- Covers the works of an analytical balance and carries its glass draught shield, display and keys.
- Datum: pan axis at bench level; x right, y rearward, z up, in mm.
- Base: 213 wide, y -181 to 153; seam at z 56, falling 11° ahead of y -80; four screws below.
- Side doors: 3 mm glass, 3.2 N each, inner faces at x ±91, lower edges at z 70.5. They slide rearward from y -73, under 3 N.
- Steel floor plate: 1 mm, on z 82, 172 × 159.
- Pan shaft: 10 across, through the datum. Support's hub: 15 across, down to z 87; underside z 94.5. Neither may touch.
- Two adjusting screws at (±8.5, 65) are reached from above.
- Display board: leans 17° forward, four screws from below.
- Cable lock: 8 mm hole.
- 50 ml spilt on the floor plate must stay out. Wiped with 70% ethanol.
- 3,000 a year.

One moulding can hold tracks, collar, wells and bosses in place to each other, and 3,000 a year repays its tool. I choose ABS with 2.5 mm walls; how it bears ethanol is to be tested.

The doors run in plain grooves 3.5 mm wide, with 0.25 mm of play each side. At a friction of 0.35 a door needs 3.2 × 0.35 = 1.1 N, so rollers aren't needed.

50 ml over 172 × 159 mm stands under 2 mm deep. The collar around the pan's shaft rises 10 mm above the floor plate, so no seal has to touch the shaft. It ends 1.5 mm below the support: clear in weighing, and a stop should the support sink that far.

The collar guards only the shaft's opening, though. A spill also creeps under the floor plate and the posts, where the deck is pierced for two floor screws (3.4 mm holes), two capped wells, two tie rods (3.7 mm holes) and, behind the chamber wall, two post screws (4.6 mm holes). All eight lie below the plate's top, where 10 mm of collar can't help, so I close them with silicone sealant at assembly. It is a neutral-curing one, as the acid from the common kind corrodes zinc and copper. The caps are pressed into it, the post screws get it under their heads, and it fills the gap around each rod from below before the washer goes on. Each floor screw has a ring of it between deck and plate, clear of the hole, and a bead around its head once it is tight. Under the head and on the thread the screw stays bare, since it earths the plate. With the eight closed, the spill runs off the deck's sides into the doors' grooves, which are open at the rear. Whoever lifts the plate to reach the adjusting screws must lay new sealant there afterwards.

Wells 9 mm wide lead a key to the adjusting screws, with seats for caps.

Everything follows one vertical pull, without slides. The display's bosses stand upright too, with ends cut square to the leaning board; only their screw holes lean, and are drilled afterwards. The lock's eye has a 9 mm hole.

The model, in CadQuery:

```python
"""Upper case."""

from math import cos, radians, sin, sqrt, tan
import cadquery as cq

HALF_W, FRONT, REAR, CORNER_R, FRONT_ARC_R = 106.5, -181, 153, 14, 720
SEAM, KINK, SEAM_FALL = 56, -80, 11  # the seam is level behind KINK and falls to the front
WALL, CASE_DRAFT = 2.5, 7
COLUMNS, COLUMN_TOP = [(-86, -100), (86, -100), (-66, 92), (66, 92)], 51  # case screws
LEDGE, REAR_DECK, DECK, SHOULDER, TRACK = 72.5, 76, 82, 88, 70.5
EYE = (63, 161)
COLLAR_D, COLLAR_TOP = 23, 93
SLOPE = 17
PANEL = cq.Plane((0, -103, 72), xDir=(1, 0, 0), normal=(0, -sin(radians(SLOPE)), cos(radians(SLOPE))))
OVERLAY_W = 101
OVERLAY_L = 74
OVERLAY_N = -0.3
EMBOSS = 0.5
KEYS = {"on": (-56, 14), "cal": (-37.5, 14), "tare": (-10, 32), "unit": (19, 14), "menu": (37.5, 14), "print": (56, 14)}  # u, width
KEY_V = -59
KEY_H = 12
SWITCH_H = 9.5
WINDOW_V = -27
WINDOW = (117, 27)
WINDOW_LAP = 2.5
LEVEL_UV = (84, -54)
LEVEL_D = 14
LEVEL_SEAT = 46
LEVEL_PANE = 19
DISPLAY_N = OVERLAY_N + EMBOSS - SWITCH_H - 0.05
BOSS_FLOOR = 4.4
DISPLAY_SCREWS = [(-67, -14), (67, -14), (-28, -49.5), (28, -49.5)]
GLASS = 3
DOOR_X = 91
DOOR_FRONT = -73
DOOR_PLAY = 0.25
POST = (86.5, 97, -80.5, -70.5)  # front post, x and y
ROD = (92.5, -77)
BAY_X, BAY_FRONT, BAY_KNEE, BAY_REAR_X, BAY_REAR, PORT = 90, 84, 114.5, 74.5, 134, (78, 110)
CAP_D = 10.5
WALL_Y = 85.7
WALL_T = 1.5
FLOOR_SCREWS = [(-19, 0), (19, 0)]  # under the pan; they earth floor and ring to the cell's shield
RING_PEGS = [(58 * sin(radians(a)), 58 * cos(radians(a))) for a in (0, 120, 240)]
CELL_WAY, DISPLAY_WAY, WAY, WAY_RIM = (30, 106), (-52, 106), (7, 20), 4  # each just passes a cable's plug
CORNER_SCREWS = [(-8.5, 65), (8.5, 65)]
SHIELD_TOP = 71


def rect(x0, x1, y0, y1):
    return [(x0, y0), (x1, y0), (x1, y1), (x0, y1)]


def around(at, size):
    return rect(at[0] - size[0] / 2, at[0] + size[0] / 2, at[1] - size[1] / 2, at[1] + size[1] / 2)


def both_sides(half):
    """An outline from its right half."""
    return half + [(-x, y) for x, y in reversed(half)]


def on_panel(u, v, n=0):
    return PANEL.toWorldCoords((u, v, n))


def polygon(outline, z=0):
    return cq.Wire.makePolygon([cq.Vector(x, y, z) for x, y in outline], close=True)


def rounded(face, corners, r):
    """A flat face with the selected corners rounded."""
    return face.fillet2D(r, cq.Workplane(obj=face).vertices(corners).vals())


def stack(*levels):
    """A ruled loft through (outline, z) levels."""
    return cq.Solid.makeLoft([polygon(outline, z) for outline, z in levels], True)


def grown(outline, by):
    """An anticlockwise outline with each side moved outward."""
    normals = [cq.Vector(b[1] - a[1], a[0] - b[0], 0).normalized() for a, b in zip(outline, outline[1:] + outline[:1])]
    moves = [(m + n) * (by / (1 + m.dot(n))) for m, n in zip(normals[-1:] + normals, normals)]
    return [(x + m.x, y + m.y) for (x, y), m in zip(outline, moves)]


def prism(outline, z0, z1, draft=0):
    """An outline drawn at z0 and carried to z1, narrowing by the draft."""
    return stack((outline, z0), (grown(outline, -abs(z1 - z0) * tan(radians(draft))), z1))


def pin(at, d, z0, z1, draft=0):
    """A round boss or hole, d across at z0, narrowing by the draft toward z1."""
    h = abs(z1 - z0)
    base, way = cq.Vector(at[0], at[1], z0), cq.Vector(0, 0, 1 if z1 > z0 else -1)
    if draft:
        return cq.Solid.makeCone(d / 2, d / 2 - h * tan(radians(draft)), h, base, way)
    return cq.Solid.makeCylinder(d / 2, h, base, way)


def bowed(half_w, length, corner):
    """A plan from y = 0 forward, with the housing's bowed front."""
    front = 0.01 - length
    front_side = front + FRONT_ARC_R - sqrt(FRONT_ARC_R**2 - half_w**2)
    plan = (
        cq.Workplane("XY")
        .moveTo(-half_w, 0)
        .lineTo(-half_w, front_side)
        .threePointArc((0, front), (half_w, front_side))
        .lineTo(half_w, 0)
        .close()
    )
    return rounded(cq.Face.makeFromWires(plan.val()), "<Y", corner)


def hull(start, rise, draft, inset=0):
    """The housing's plan, carried from start to rise above the seam and leaning in by the draft."""
    fronts, rears = [], []
    for h in (start, rise):
        side = inset + h * tan(radians(draft))
        nose = bowed(HALF_W - side, (KINK - FRONT - side) / cos(radians(SEAM_FALL)), CORNER_R - inset)
        fronts.append(nose.moved(cq.Location((0, KINK, SEAM + h), (1, 0, 0), SEAM_FALL)).outerWire())
        tail = cq.Face.makeFromWires(polygon(rect(side - HALF_W, HALF_W - side, 0, REAR - side - KINK)))
        tail = rounded(tail, ">Y", CORNER_R - inset)
        rears.append(tail.moved(cq.Location((0, KINK, SEAM + h))).outerWire())
    return cq.Solid.makeLoft(fronts, True).fuse(cq.Solid.makeLoft(rears, True))


def case_form(w):
    """The upper case's outer body (w = 0), or the room under its wall w."""
    knee = on_panel(0, 9.5)
    nose = on_panel(0, -100)
    side = [(nose.y, 0), (170, 0), (170, REAR_DECK), (80, REAR_DECK), (77, LEDGE), (-68, LEDGE), (-71, SHOULDER), (-87.5, SHOULDER), (knee.y, knee.z), (nose.y, nose.z)]
    bay = both_sides([(BAY_X + 0.3, BAY_FRONT - 0.3), (BAY_X + 0.3, BAY_KNEE + 0.1), (BAY_REAR_X + 0.2, BAY_REAR + 0.3), (61.5, BAY_REAR + 0.3), (61.5, BAY_REAR - 4)])
    # the raised deck behind the bay
    hump = cq.Workplane(
        obj=stack((rect(3 * w - 90, 90 - 3 * w, 100, 149 - 1.5 * w), REAR_DECK - w), (rect(w / 2 - 74, 74 - w / 2, 100, 143 - w / 2), DECK - w))
    ).cut(prism(grown(bay, w), REAR_DECK - w, SHOULDER, -2))

    profile = cq.Face.makeFromWires(polygon(grown(side, -w)))
    profile = rounded(profile, cq.selectors.NearestToPointSelector((knee.y, knee.z, 0)), 9 + w)
    profile = profile.moved(cq.Location(cq.Plane.named("YZ", (-120, 0, 0))))
    form = cq.Workplane(obj=cq.Solid.extrudeLinear(profile, cq.Vector(240, 0, 0)))
    form = form.intersect(hull(-3 if w else 0, 50, CASE_DRAFT, w))
    if not w:
        tops = form.faces().filter(
            lambda f: f.normalAt().z > 0.2 and abs(f.normalAt().x) < 0.01 and f.BoundingBox().xlen > 190
        )
        edges = [e for f in tops.vals() for e in f.Edges()]
        rim = [e for e in edges if sum(e.isSame(other) for other in edges) == 1]
        form = form.newObject(rim).fillet(1.5)
    form = (
        form.cut(prism(rect(-POST[1] - 0.3 - w, POST[1] + 0.3 + w, POST[2] - 0.3 - w, -60), DECK - w, 95, -2))
        .union(prism(rect(w - 84, 84 - w, POST[2] + 2, BAY_FRONT - 0.4 - w), DECK - w, LEDGE - w - 1, -2))  # carries the floor plate
        .union(hump)
    )
    for x in (DOOR_X, -DOOR_X - GLASS):
        form = form.cut(prism(grown(rect(x - DOOR_PLAY, x + GLASS + DOOR_PLAY, DOOR_FRONT - 0.2, 170), w), TRACK - w, DECK + 0.5, -1))
    return form


def overlay_outline(play=0):
    outline = bowed(OVERLAY_W + play, OVERLAY_L + 2 * play, 11 + play).moved(cq.Location((0, play, 0)))
    return rounded(outline, ">Y", 3 + play)


def panel_pocket(face, n, depth=8):
    """A face of the key panel at the depth n, carried straight up."""
    return cq.Solid.extrudeLinear(face.moved(cq.Location(PANEL) * cq.Location((0, 0, n))), cq.Vector(0, 0, depth))


def panel_field(u, v, width, height):
    return cq.Face.makeFromWires(polygon(around((u, v), (width, height))))


def display_boss(u, v, d=7.4, n=DISPLAY_N):
    """It stands along the mould's pull; its end is square to the leaning board."""
    middle = on_panel(u, v, DISPLAY_N + 3)
    above = cq.Solid.makeBox(40, 40, 40).moved(cq.Location(PANEL) * cq.Location((u - 20, v - 20, n)))
    return pin((middle.x, middle.y), d, middle.z - 5, middle.z + 8, -1).intersect(above)


LEVEL_AT = (on_panel(*LEVEL_UV).x, on_panel(*LEVEL_UV).y)


def case_outside():
    body = case_form(0).union(pin((0, 0), COLLAR_D, DECK, COLLAR_TOP, 1))
    for at in RING_PEGS:
        body = body.union(pin(at, 3, DECK, DECK + 3.5, 3))
    body = body.union(prism(rect(-85.5, 85.5, WALL_Y + WALL_T + 0.2, WALL_Y + WALL_T + 2), REAR_DECK, DECK, 1))  # a kerb turns spills aside behind the chamber wall
    for at in (CELL_WAY, DISPLAY_WAY):
        body = body.union(prism(grown(around(at, WAY), 1.8), REAR_DECK, REAR_DECK + WAY_RIM, 1))
    for at in CORNER_SCREWS:  # capped wells under the floor plate lead a key to the corner-load screws
        body = body.cut(pin(at, CAP_D, DECK, DECK - 2.5)).cut(pin(at, 9, SHIELD_TOP + 0.5, DECK - 1, -1))
    eye = (  # the security eye
        cq.Workplane("XY", origin=(EYE[0], EYE[1], SEAM))
        .moveTo(-9.5, -10)
        .lineTo(9.5, -10)
        .lineTo(9.5, 0)
        .threePointArc((0, 9.5), (-9.5, 0))
        .close()
        .extrude(4, taper=3)
    )
    body = body.union(eye)
    for x in (EYE[0] - 7.9, EYE[0] + 7.9):
        body = body.union(stack((rect(x - 1.2, x + 1.2, 150.5, EYE[1]), SEAM + 3.5), (rect(x - 0.9, x + 0.9, 150.5, 151.3), SEAM + 15)))
    pane = cq.Face.makeFromWires(
        cq.Wire.makeCircle(LEVEL_PANE / 2 + 0.5, cq.Vector(LEVEL_UV[0], LEVEL_UV[1], 0), cq.Vector(0, 0, 1))
    )
    body = (
        body.cut(pin(EYE, 9, SEAM, SEAM + 5, -3))
        .cut(panel_pocket(overlay_outline(0.3), OVERLAY_N, 1))
        .cut(panel_pocket(panel_field(0, WINDOW_V, *(s + 2 * WINDOW_LAP + 1 for s in WINDOW)), OVERLAY_N - 1))
        .cut(pin(LEVEL_AT, LEVEL_D + 0.2, LEVEL_SEAT, 70, -1))
        .cut(panel_pocket(pane, OVERLAY_N - 1))
    )
    for u, v in DISPLAY_SCREWS:
        body = body.cut(display_boss(u, v, 4, DISPLAY_N + BOSS_FLOOR))  # cores the bosses
    return body


def make_case():
    room = case_form(WALL).union(hull(-3, 2.3, CASE_DRAFT, 1.5))  # rebate for the base's tongue
    for at in COLUMNS:
        room = room.cut(pin(at, 8, COLUMN_TOP, 90, -0.6))
    for s in (-1, 1):
        room = room.cut(pin((s * ROD[0], ROD[1]), 8, TRACK - WALL, 90, -1))
    room = room.cut(pin(LEVEL_AT, LEVEL_D + 4.2, LEVEL_SEAT - 2, 70, -1))
    for at in CORNER_SCREWS:
        room = room.cut(pin(at, 13.4, SHIELD_TOP + 0.5, 90, -1))
    for u, v in DISPLAY_SCREWS:
        room = room.cut(display_boss(u, v))

    case = case_outside().cut(room)
    case = case.cut(panel_pocket(panel_field(0, WINDOW_V - 0.5, *WINDOW), -WALL - 0.5))
    for u, w in KEYS.values():
        case = case.cut(panel_pocket(panel_field(u, KEY_V - 0.9, w + 2.5, KEY_H + 3), -WALL - 0.5))
    for at in DISPLAY_SCREWS:
        case = case.cut(pin(at, 1.8, DISPLAY_N, DISPLAY_N + BOSS_FLOOR).moved(cq.Location(PANEL)))
    for x, y in COLUMNS:
        case = case.cut(pin((x, y), 3.45, COLUMN_TOP, (REAR_DECK if y > 0 else LEDGE) - WALL, 0.5))
    for s in (-1, 1):
        case = case.cut(pin((s * ROD[0], ROD[1]), 3.7, TRACK - WALL, DECK, 0.5))
        case = case.cut(pin((s * PORT[0], PORT[1]), 4.6, 70, REAR_DECK))
    case = case.cut(pin((0, 0), COLLAR_D - 4, DECK - WALL, COLLAR_TOP, 1))
    for at in FLOOR_SCREWS:  # silicone closes these at assembly, and the caps, tie rods and post screws
        case = case.cut(pin(at, 3.4, DECK - WALL, DECK))
    for at in (CELL_WAY, DISPLAY_WAY):
        case = case.cut(prism(around(at, WAY), REAR_DECK - WALL, REAR_DECK + WAY_RIM, 1))
    return case


result = make_case()
```
